Background: a subsea winch drum of welded aluminium has a removable stainless axle at each end. This piece joins axle to drum.

Requirements, from the drum's axis and the outer face of its end flange:
- The flange is 20 mm thick, with a bore of 260.2 mm.
- The axle's flange is 240 mm across and 25 mm thick, with a centring recess 100 mm wide and 7 mm deep.
- Six M16 bolts and, midway between them, six 20 × 50 mm dowels stand on a circle of 190 mm. The dowels sit half in the axle.
- Torque at winch stall: 30 kN m, through the dowels.
- A 29.5 mm tether passes through the middle.
- Both axles must run in line after welding.
- Two a year, for sea water.

Everything here is round and has to run true, so the boss is turned all over. It is 6061-T6, which can be welded into the aluminium flange.

The disc is 260 mm across and 40 mm thick: 20 mm in the flange and 20 mm inside the drum. That gives the M16 bolts a deep thread and each dowel 25 mm of hold.

At stall each dowel carries 30 / (6 × 0.095) = 53 kN, which bears on the boss with 53,000 / (20 × 25) = 106 MPa. The dowel holes end 25 mm from the rim, which is within the weld's heat: in metal this thick it softens 6061-T6 for some 35 mm, as far as the dowels' circle, to a yield of about 115 MPa. The holes still bear the stall, but with little to spare.

A spigot of 99.94 mm, standing out 6 mm, centres the axle. Both bosses are welded in on one mandrel that keeps the spigots in line, and the dowel holes are reamed together with the axle afterwards. The 46 mm bore passes the tether.

CAD program (build123d, mm):

```python
"""Drum boss."""

from build123d import *

def circle_of(radius, count, first=0):
    return [tuple(Vector(radius, 0).rotate(Axis.Z, first + k * 360 / count))[:2] for k in range(count)]


DOWEL_HOLE = {5: 4.98, 8: 7.98, 10: 9.98, 12: 11.97, 20: 19.97}  # reamed under size, for m6 pins to be pressed in
STUB_BOLTS, STUB_DOWELS, STUB_DOWEL = circle_of(95, 6), circle_of(95, 6, 30), (20, 50)  # the dowels carry the torque
DRUM_BOSS = [(23, -40), (129, -40), (130, -39), (130, 0), (49.97, 0), (49.97, 5), (49, 6), (23, 6)]  # both are welded in on one mandrel, which keeps their spigots in line


def outline(plane, points):
    """A sketch through the points; a third figure rounds that corner."""
    with BuildSketch(plane) as sketch:
        Polygon(*[p[:2] for p in points], align=None)
        for u, v, radius in [p for p in points if len(p) > 2 and p[2]]:
            fillet(sketch.vertices().sort_by_distance((u, v, 0))[0], radius)
    return sketch.sketch


def turned(profile):
    """Revolves a (radius, z) profile about z."""
    revolve(outline(Plane.XZ, profile), Axis.Z)


def holes(places, d, depth):
    """Plain holes, each down the z axis of its place."""
    with Locations(*places):
        Cylinder(d / 2, depth, align=(Align.CENTER, Align.CENTER, Align.MAX), mode=Mode.SUBTRACT)


def spots(place, points):
    return [place * Pos(*p) for p in points]


deep = -DRUM_BOSS[0][1]
with BuildPart() as boss:
    turned(DRUM_BOSS)
    holes(spots(Location(), STUB_BOLTS), 16, deep)
    holes(spots(Location(), STUB_DOWELS), DOWEL_HOLE[STUB_DOWEL[0]], deep)

result = boss.part
```
